Please design the hub that carries two folding blades on a drone's motor. Four go on each machine, so 400 a year.

The motor's top face has four M3 threads on a 31 mm circle. In its centre stands a round shaft head, 16 mm across and 2 mm high, true to the axis.

The blades turn about upright pivots at 39 mm to either side. Each root is rounded, 28 mm wide, and 9.2 mm high with its washers. It turns on an 8 mm steel sleeve with an M5 bolt and a lock nut. A 3 mm strap above the blades joins the upper ends of both sleeves. The bolt's tightness has to set each blade's friction, and must be adjustable from above with one key.

At 4,000 rpm each blade pulls outward with 1.7 kN. Torque peaks at 5.5 N·m and lift is 121 N. The blades have to fold at least 100 degrees either way and then stop.

The blade's pull settles the shape. Sleeve and strap share it, so about 850 N reaches the hub at each end. The sleeve sits in an 8 mm counterbore, 2.5 mm deep. It stops 0.5 mm short of the floor and has a small chamfer, so it bears over 1.7 mm, with 850 / (8 x 1.7) = 63 MPa. Milled 6061-T6 takes that, and needs no die.

The pads under the blades are 13 mm high. From below, an 8.2 mm wide slot, 8.5 mm high, holds the lock nut and keeps it from turning, so one key from above is enough. That leaves 2 mm between slot and counterbore.

A 44 x 15 mm post rises between the blades to 21.7 mm, 0.5 mm short of the blade stack. The strap therefore presses on the blades, not on the post. The post's rounded corners stop a folded blade at about 111 degrees.

The base is only 4 mm thick, with ears for the M3 screws. A 16 mm recess centres it on the shaft head, and three 10 mm holes through the post take out weight.

The model, in CadQuery:

```python
"""Hub."""

from math import cos, radians, sin
import cadquery as cq

CLEAR = {3: 3.4, 4: 4.5, 5: 5.5, 6: 6.6}  # ISO 273 clearance holes
SHAFT_HEAD_D = 16
SHAFT_HEAD_H = 2
PIVOT_X = 39
HUB_PCD = 31
HUB_R, HUB_T, PAD_H, HUB_EAR_R, POST_X, POST_Y, POST_CORNER = 11, 4, 13, 4.5, 22, 7.5, 3
ROOT_T = 6
BLADE_SLEEVE_D = 8
WASHER_T = 1.6
SLEEVE_SEAT = 2.5
NUT_SLOT = (8.2, 8.5)
NIP = 0.5  # post and sleeves are this much short, so that the bolt sets a blade's friction
BLADE_STACK = ROOT_T + 2 * WASHER_T


def polar(r, angles):
    return [(r * cos(radians(a)), r * sin(radians(a))) for a in angles]


def square_of(pcd):
    return polar(pcd / 2, (45, 135, 225, 315))


def near(a, b):
    return abs(a - b) < 0.01


HUB_POST_H = PAD_H + BLADE_STACK - NIP
PIVOTS = [(PIVOT_X, 0), (-PIVOT_X, 0)]
HUB_HOLES = [(-14, 0), (0, 0), (14, 0)]
HUB_WINDOW = 10

ears = cq.Workplane("XY").pushPoints(square_of(HUB_PCD)).circle(HUB_EAR_R).extrude(HUB_T)
plate = (
    cq.Workplane("XY")
    .slot2D(2 * (PIVOT_X + HUB_R), 2 * HUB_R)
    .extrude(HUB_T)
    .union(ears)
    .edges("|Z")
    .filter(lambda e: near(abs(e.Center().y), HUB_R) and abs(e.Center().x) < POST_X)
    .fillet(3.2)
)

pads = (
    cq.Workplane("XY")
    .slot2D(2 * (PIVOT_X + HUB_R), 2 * HUB_R)
    .extrude(PAD_H)
    .cut(cq.Workplane("XY").box(2 * (POST_X - 2), 2 * HUB_R, PAD_H, centered=(True, True, False)))
    .union(cq.Workplane("XY").rect(2 * POST_X, 2 * POST_Y).extrude(PAD_H))
)

post = (
    cq.Workplane("XY")
    .rect(2 * POST_X, 2 * POST_Y)
    .extrude(HUB_POST_H)
    .edges("|Z")
    .fillet(POST_CORNER)
)

part = (
    plate.union(pads)
    .edges("|Z")
    .filter(lambda e: near(abs(e.Center().x), POST_X - 2) and near(abs(e.Center().y), POST_Y))
    .fillet(3.2)
    .union(post)
)

# slots keep the M5 lock nuts from turning
nut_slots = (
    cq.Workplane("XY")
    .pushPoints([(PIVOT_X + HUB_R, 0), (-PIVOT_X - HUB_R, 0)])
    .slot2D(2 * (HUB_R + 3) + NUT_SLOT[0], NUT_SLOT[0])
    .extrude(NUT_SLOT[1])
)

result = (
    part.cut(nut_slots)
    .pushPoints(square_of(HUB_PCD))
    .circle(CLEAR[3] / 2)
    .cutBlind(HUB_T)
    .pushPoints([(0, 0)])
    .circle(SHAFT_HEAD_D / 2)
    .cutBlind(SHAFT_HEAD_H + 0.3)
    .pushPoints(HUB_HOLES)
    .circle(HUB_WINDOW / 2)
    .cutBlind(HUB_POST_H)
    .copyWorkplane(cq.Workplane("XY", origin=(0, 0, PAD_H)))
    .pushPoints(PIVOTS)
    .cboreHole(CLEAR[5], BLADE_SLEEVE_D, SLEEVE_SEAT)
)
```
